The column of a slow screw lift hangs from a frame. Its lower end needs a piece that carries the screw's lower bearing. Sizes are from the screw's axis and this piece's top face.
- The column, a 51 × 152 mm box of 6061 aluminium, stands on the top face. Its near side is 79 mm from the axis. The guide rail's bed on it is 80 mm from the axis, and the screw must run parallel to that.
- A bearing housing, 92 × 42 × 19 mm, hangs underneath with its length across the column's width. It has two M6 bolts, 36 mm to either side of the axis. A brake below it reaches 24 mm further down.
- A dust cap with a spigot of 24.06 mm, 5 mm long, is pressed in from above.
- The bearing floats: it passes on 40 N of spring force and 0.25 N m of brake drag. The lift's thrust is taken at the top.
- The floor is 118 mm below the top face.
- 12 a year.

The load is small; position matters more. I saw the foot from 6061-T6 channel, 152 mm wide like the column and of the same alloy, so the two can be welded.

The channel lies with its web on top. The 8 mm web takes the whole 5 mm spigot of the dust cap. The flanges are 50 mm deep and stand on both sides of the housing and the brake, which end 51 mm below the top face.

A length of 202 mm reaches 28 mm past the column's back and 44 mm past the screw's axis, so the housing is covered by web on all sides.

Welding would pull finished holes out of place. The 24 mm bore and the two 6.6 mm bolt holes are therefore made afterwards, in a jig that sits on the rail's bed. The bore is reamed, which gives the cap 0.06 mm of press. The holes alone don't make the screw parallel: an M6 bolt has 0.3 mm of play each way in the web, and as much again in the housing's own 6.6 mm holes. So the lift is first run to its upper end, where the screws of its nut, which have the same play, are tightened with the nut in line with the upper bearing. Then it is run to its lower end, where the nut holds the screw in line with the rail, and only then are the housing's bolts tightened. The web also has an M5 thread, and each flange two 9 mm holes.

CAD program (CadQuery, mm):

```python
"""Column foot."""

import cadquery as cq

M3 = 3
M4 = 4
M5 = 5
M6 = 6
M8 = 8
M10 = 10
M12 = 12
M16 = 16
M25 = 25
CLEAR = {M3: 3.4, M4: 4.5, M5: 5.5, M6: 6.6, M8: 9, M10: 11, M12: 12.2, M16: 16.2, M25: 25.2}  # holes for screws, lamps and glands
AXIS_Y = -208
COLUMN_W = 152
CHANNEL_H, CHANNEL_WEB, CHANNEL_TIP, CHANNEL_ROOT, CHANNEL_FILLET = 50, 8, 5, 11, 6
FOOT_XS, FOOT_HOLE, FOOT_HOLE_XS, FOOT_HOLE_DROP, EARTH_SCREW_XY = (-282, -80), 9, (-260, -104), 33, (-269, -260)
SCREW_X = -124
SCREW_WAY = 24
HOUSING_BOLT_Y = 36
BOTH = (-1, 1)

EARTH_SCREWS = [(EARTH_SCREW_XY[0] - SCREW_X, EARTH_SCREW_XY[1] - AXIS_Y)]  # spare: the lift carries 24 V only, and has no earth wire
HOUSING_NUTS = [(0, s * HOUSING_BOLT_Y) for s in BOTH]


def channel_section(x, way):
    """The lift's channel, with its web on z = 0 and its tapered flanges toward way."""
    half = [(COLUMN_W / 2, 0), (COLUMN_W / 2, CHANNEL_H), (COLUMN_W / 2 - CHANNEL_TIP, CHANNEL_H), (COLUMN_W / 2 - CHANNEL_ROOT, CHANNEL_WEB)]
    points = [(y, way * z) for y, z in half] + [(-y, way * z) for y, z in half[::-1]]
    return cq.Workplane("YZ", origin=(x - SCREW_X, 0, 0)).polyline(points).close()


foot = (
    channel_section(FOOT_XS[0], -1)
    .extrude(FOOT_XS[1] - FOOT_XS[0])
    .edges("|X")
    .filter(lambda e: abs(e.Center().z + CHANNEL_WEB) < 0.01)
    .fillet(CHANNEL_FILLET)
)

# holes in the web
foot = (
    foot.faces(">Z")
    .workplane(origin=(0, 0, 0))
    .hole(SCREW_WAY)
    .faces(">Z")
    .workplane(origin=(0, 0, 0))
    .pushPoints(HOUSING_NUTS)
    .hole(CLEAR[M6])
    .faces(">Z")
    .workplane(origin=(0, 0, 0))
    .pushPoints(EARTH_SCREWS)
    .hole(M5)
)

# holes through both flanges
foot = (
    foot.faces("<Y")
    .workplane(origin=(0, 0, 0))
    .pushPoints([(x - SCREW_X, -FOOT_HOLE_DROP) for x in FOOT_HOLE_XS])
    .hole(FOOT_HOLE)
)

result = foot
```
